A low rail cart is closed by sheet panels on all sides. At each corner something must hang from the frame to hold the panel edges and protect them.

Take the cart's outer corner and the rail's top as datums.
- The frame's edge channel ends 388 mm above the rail; its flange is 40 mm deep from the outer face.
- Nothing may come lower than 50 mm above the rail.
- The two panels at the corner end 41 mm from it. Each is screwed to a flat bar of 20 x 6 mm, 290 mm long, centred 235 mm up, whose front lies 6 mm behind the cart's outer face. The bars will be welded to this part.
- If the cart pushes against an obstacle, up to 2,400 N arrives 71 mm above the rail.

The hall is washed down. 200 a year.

A 40 mm square tube fills the corner, leaves a 1 mm seam to each panel and matches the flange above it. It is sawn to 338 mm, which takes it from the edge channel down to the 50 mm limit. Nothing else is cut, so one saw stop makes the whole year's need.

The push acts 317 mm below the upper end: 2,400 x 317 = 760 N m. With a 3 mm wall that gives about 163 MPa, about 70 % of S235's yield. A tube is equally stiff both ways, which suits a corner that carries panels on two faces.

Its corner radius is 6 mm, so the flat of each inner face begins where the panel bars begin, 6 mm behind the outer face, and the bars meet flat metal for their welds. The post is painted with the frame. That leaves the inside bare, and the open lower end lets wash water in as well as out, so with paint alone the tube would rust from within. After painting, cavity wax is therefore sprayed up its whole 338 mm, with a lance through the lower end, which stays open as a drain.

The model, in build123d:

```python
"""Corner post, upright. The origin is the middle of its lower end, 50 mm above the rail and 20 mm in from both outer faces."""

from build123d import *

HEIGHT = 470
CLEARANCE = 50
DECK_T = 12
BAND = (70, 40, 5)  # channel: height, flange, wall
UNDER_DECK = HEIGHT - DECK_T
UNDER_BAND = UNDER_DECK - BAND[0]
POST, POST_WALL, POST_R = 40, 3, 6
CUT = Mode.SUBTRACT


def hollow_section(width, height, wall, radius):
    with BuildSketch() as sketch:
        RectangleRounded(width, height, radius)
        RectangleRounded(width - 2 * wall, height - 2 * wall, radius - wall, mode=CUT)
    return sketch.sketch


with BuildPart() as part:
    extrude(hollow_section(POST, POST, POST_WALL, POST_R), UNDER_BAND - CLEARANCE)  # open below, for the drain and for cavity wax after painting

result = part.part
```
